The fuel tank of a glow-engine model kart needs a lid that carries its fittings and holds 0.2 bar of exhaust pressure. The tank is PP, 34 x 50 mm outside with 1.5 mm walls, and stands in a 36 x 52 mm window. From the tank's centre, the silicone filler cap sits 6 mm ahead. Its plug is 16.8 mm across, with a 17.5 mm bead that must catch an edge 6.7 mm below the cap's seat. A PP primer pump with a 6 mm shank and 8.5 mm flange sits 16 mm behind. The 2 mm bore pressure tube arrives 18 mm behind and 11 mm inboard. Everything meets methanol and oil, and the joint to the tank must never leak. Volume: 3,000 a year.

The lid is PP like the tank and pump, so all three can be hot-plate welded with no gasket to leak, and PP stands up to methanol. It is injection moulded with its filler neck and nipple in one piece.

The plate is 35 x 51 mm, which covers the rim and clears the window. A lip 2 mm deep drops into the tank with 0.1 mm a side and locates it for welding. Inside the lip the plate is 2.2 mm thick; at 0.02 MPa over a 27.6 mm span the stress is about 0.5 x 0.02 x 27.6² / 2.2² = 1.6 MPa, before the holes raise it.

The filler neck stands 4.5 mm high. With the plate, that gives the 6.7 mm the cap's bead needs. Its 16 mm hole squeezes the plug 0.4 mm a side. A boss under the 6 mm primer hole steadies the pump, and a 3.6 mm nipple with a 1.6 mm bore stretches the pressure tube.

The model, in OpenSCAD:

```openscad
// Tank top.

$fn = 96;
eps = 0.01;

UP = [0, 0, 0];
DOWN = [180, 0, 0];
TANK = [34, 50, 45.5];
TANK_WALL = 1.5;
LID_T = 3;
FILLER_Y = -6;
FILLER_D = 16;
FILLER_H = 4.5;
PRIMER_Y = 16;
VENT = [11, 18];
ROOT = 0.5;  // depth of a boss's foot inside the lid

// A round boss that narrows from its foot by the draft.
module peg(at, d, length, way = UP, draft = 1.5, root = ROOT) {
    translate(at) rotate(way) translate([0, 0, -root])
        cylinder(h = length + root, r1 = d / 2 + root * tan(draft), r2 = d / 2 - length * tan(draft));
}

module bore(at, d, depth, way = UP, draft = 0) {
    peg(at, d, depth + eps, way, draft, root = eps);
}

// A block with round corners on a point.
module pad(at, width, length, height, r, way = UP, draft = 1.5, root = 0) {
    translate(at) rotate(way)
        hull()
            for (x = [-1, 1], y = [-1, 1])
                translate([x * (width / 2 - r), y * (length / 2 - r), 0])
                    peg([0, 0, 0], 2 * r, height, draft = draft, root = root);
}

TANK_HOLES = [
    [0, FILLER_Y, LID_T + FILLER_H, FILLER_D, 7, 0.7],
    [0, PRIMER_Y, LID_T, 6, 6, 0],
    [VENT.x, VENT.y, LID_T + 6, 1.6, 9, 0.7]
];

width = TANK.x;
length = TANK.y;

module top() {
    difference() {
        union() {
            difference() {
                union() {
                    pad([0, 0, 0], width + 1, length + 1, LID_T, 3);
                    // locating lip
                    pad([0, 0, 0], width - 2 * TANK_WALL - 0.2, length - 2 * TANK_WALL - 0.2, 2, 2.4, DOWN, root = eps);
                }
                pad([0, 0, -2], width - 6.4, length - 6.4, 2.8, 1, root = eps);
            }
            peg([0, FILLER_Y, LID_T], FILLER_D + 4.5, FILLER_H);
            peg([VENT.x, VENT.y, LID_T], 3.6, 6);  // for 2 mm bore tube
            peg([0, PRIMER_Y, 0.8], 8.4, 3.8, DOWN);
        }
        for (h = TANK_HOLES)
            bore([h[0], h[1], h[2]], h[3], h[4], DOWN, h[5]);
    }
}

top();
```
